Sheet-metal parts of a countertop grill have to stand 21.5 mm off whatever carries them. Six of these distance pieces are fixed upright on frame tubes 40 mm wide, under a 1.5 mm deck skin, and take an M6 screw from above. The other four stand between a 1.5 mm cabinet wall and a 2 mm mounting plate, and take an M6 × 12 screw from each end.

Someone leaning on the cabinet can pull one with about 700 N along its axis. With ten in each machine, 3,000 are needed a year, in a damp kitchen.

One piece for both uses keeps a single item in the bin, so it is threaded M6 right through and works from either end. Between wall and plate, the two screws enter 10.5 and 10 mm, which leaves 1 mm between their tips in a length of 21.5.

I turn it from 16 mm bar in 304, which can be welded to the frame and doesn't rust under the deck. The section round the thread is 173 mm², so 700 N is only 4 MPa. The diameter is there for a broad, steady seat under thin sheet. Both outer edges have a 0.5 mm chamfer.

The model, in FreeCAD:

```python
"""Spacer."""

import FreeCAD as App
import Part
from FreeCAD import Vector

SKIN = 1.5
DECK_Z = 138
FRAME_TOP = 115
SPACER_L = DECK_Z - SKIN - FRAME_TOP

p = Part.makeCylinder(16 / 2, SPACER_L)
p = p.makeChamfer(0.5, [e for e in p.Edges if isinstance(e.Curve, Part.Circle)])
p = p.cut(Part.makeCylinder(6 / 2, SPACER_L + 2, Vector(0, 0, -1)))

result = p
Part.show(result)
```
